A servo motor's body is moulded plastic, so its steel core and aluminium flange need a metal link to the earth contact, at least as good as the cable's 0.75 mm² copper wire. The link runs parallel to the shaft, 30.3 mm from it: measured from the mounting face, there is a 2.09 mm blind hole in the flange from 8.8 down to 4 mm, a 2.16 mm hole through the core from 14.8 to 60.8 mm, and a strap 2.5 mm wide to be crimped round it from 66 mm on. It goes in from behind, must grip both core and flange, also sets the angle between flange and body, and has to end inside the moulding's rear face at 69.8 mm; 60,000 a year.

Brass C260 conducts at about 28% of copper. A 2.1 mm pin has 3.5 mm², worth nearly 1 mm² of copper, so it meets the cable's 0.75. It is headed from wire, which wastes almost nothing on a piece 63.8 mm long.

Two diameters do the gripping. The 2.1 mm shank slides through the core with 0.06 mm of play, and its knurled tip presses into the flange's 2.09 mm hole. The rear 11 mm is 2.2 mm thick, and its first 3 mm is driven into the last six sheets of the core, 0.04 mm oversize. So the pin bites only at the end of its stroke and need not be forced through the whole stack.

A smooth pin will do in the core, but in the flange its 0.01 mm of press is less than the tolerances of pin and hole, so it could sit loose there and break the earth link. The 3.5 mm behind the tip's chamfer therefore have a straight knurl, 2.12 to 2.14 mm over the crests: 0.03 to 0.05 mm oversize in the flange, and still free to pass the core's 2.16 mm hole. It is rolled: sixteen grooves, 0.08 mm deep, push up the metal between them, so the pin loses no section.

The same thicker end carries the strap and stops 1 mm inside the rear face. Chamfers of 0.3 mm at the tip, the step and the rear end guide it.

The model, in build123d:

```python
"""Earth pin. It runs through the core. Its thicker end bites into the bare edges of the last sheets, its knurled tip into the flange.
z = 0 is the tip, 5 mm behind the mounting face, and z runs to the rear."""

from build123d import *

CORE_Z, STACK = 14.8, 46
CORE_END_Z = CORE_Z + STACK
HORN_H = 6.7
RING_Z = CORE_END_Z + HORN_H
RING_T = 1
PIN_PROUD = 0.3
PIN_END_Z = RING_Z + RING_T + PIN_PROUD
EARTH_D = 2.1
EARTH_Z = 5
EARTH_HEAD_D, EARTH_BITE = 2.2, 3  # the pin's thicker rear end, and how far it is driven into the core
EARTH_CHAMFER = 0.3
EARTH_KNURL_D, EARTH_KNURL_L = 2.13, 3.5  # over the crests, 2.12 to 2.14: tight in the flange's 2.09, free in the core's 2.16
KNURL_GROOVES, KNURL_DEEP = 16, 0.08  # what they displace raises the crests


def turned(points):
    """A section of radii and depths, to be revolved about z."""
    with BuildSketch(Plane.XZ) as section:
        Polygon(*points, align=None)
    return section.sketch


def earth_pin_section():
    shank, head, step, end = EARTH_D / 2, EARTH_HEAD_D / 2, CORE_END_Z - EARTH_BITE - EARTH_Z, PIN_END_Z - EARTH_Z
    crest, knurl_end = EARTH_KNURL_D / 2, EARTH_CHAMFER + EARTH_KNURL_L
    return [(0, 0), (crest - EARTH_CHAMFER, 0), (crest, EARTH_CHAMFER), (crest, knurl_end), (shank, knurl_end), (shank, step), (head, step + EARTH_CHAMFER), (head, end - EARTH_CHAMFER), (head - EARTH_CHAMFER, end), (0, end)]


with BuildPart() as pin:
    revolve(turned(earth_pin_section()))
    with BuildSketch():  # the knurl's grooves, each a vee of 90 degrees
        with PolarLocations(EARTH_KNURL_D / 2, KNURL_GROOVES):
            RegularPolygon(KNURL_DEEP, 4)
    extrude(amount=EARTH_CHAMFER + EARTH_KNURL_L, mode=Mode.SUBTRACT)

result = pin.part
```
